The foam float of a small tank robot needs a guard on each end, because the boat, about 2.1 kg, will drift into tank walls. Measure from the flat end face of the float. The float ends in a spigot 103.6 mm across and 3.2 mm long; behind it the body is 110 mm across. The guard must run flush with that body and must not come off in the water. It may add no more than 3 mm to the length at each end. The lathe leaves a small centre hole in the foam's end face, which should be covered. The guard is painted together with the float. Make ten a year, two for each boat.

Foam dents at its edge first, so the cap covers the face and wraps round the corner. PVC stands water, glues well with epoxy and takes the float's paint. At ten a year it is turned from a slice of bar.

The floor is 2 mm thick, inside the 3 mm allowed. The rim is 3 mm thick and 3 mm deep. Its 104 mm bore leaves 0.2 mm for glue round the 103.6 mm spigot, and the rim stops 0.2 mm short of the body's shoulder, so the floor seats first. The outside is 110 mm, flush with the body. A 1.5 mm radius on the outer edge spreads a knock, and a 0.5 mm chamfer in the bore leads the cap on without shaving the foam. One cap weighs about 31 g.

The part in build123d (millimetres):

```python
"""End cap. Guards the end of the foam. About Z; the floor that lies on the foam is z = 0, and the rim points to -z."""

from build123d import *

HULL_D = 110
HULL_R = HULL_D / 2
LEAD_IN = 0.5
CAP_L, CAP_EDGE = 5, 1.5
CAP_FLOOR, CAP_WALL = 2, 3

rim, bore = CAP_FLOOR - CAP_L, HULL_R - CAP_WALL
with BuildPart() as cap:
    with BuildSketch(Plane.XZ) as section:
        Polygon((0, CAP_FLOOR), (0, 0), (bore, 0), (bore, rim + LEAD_IN), (bore + LEAD_IN, rim), (HULL_R, rim), (HULL_R, CAP_FLOOR), align=None)
        fillet(section.vertices().sort_by_distance((HULL_R, CAP_FLOOR))[0], CAP_EDGE)
    revolve(axis=Axis.Z)

result = cap.part
```
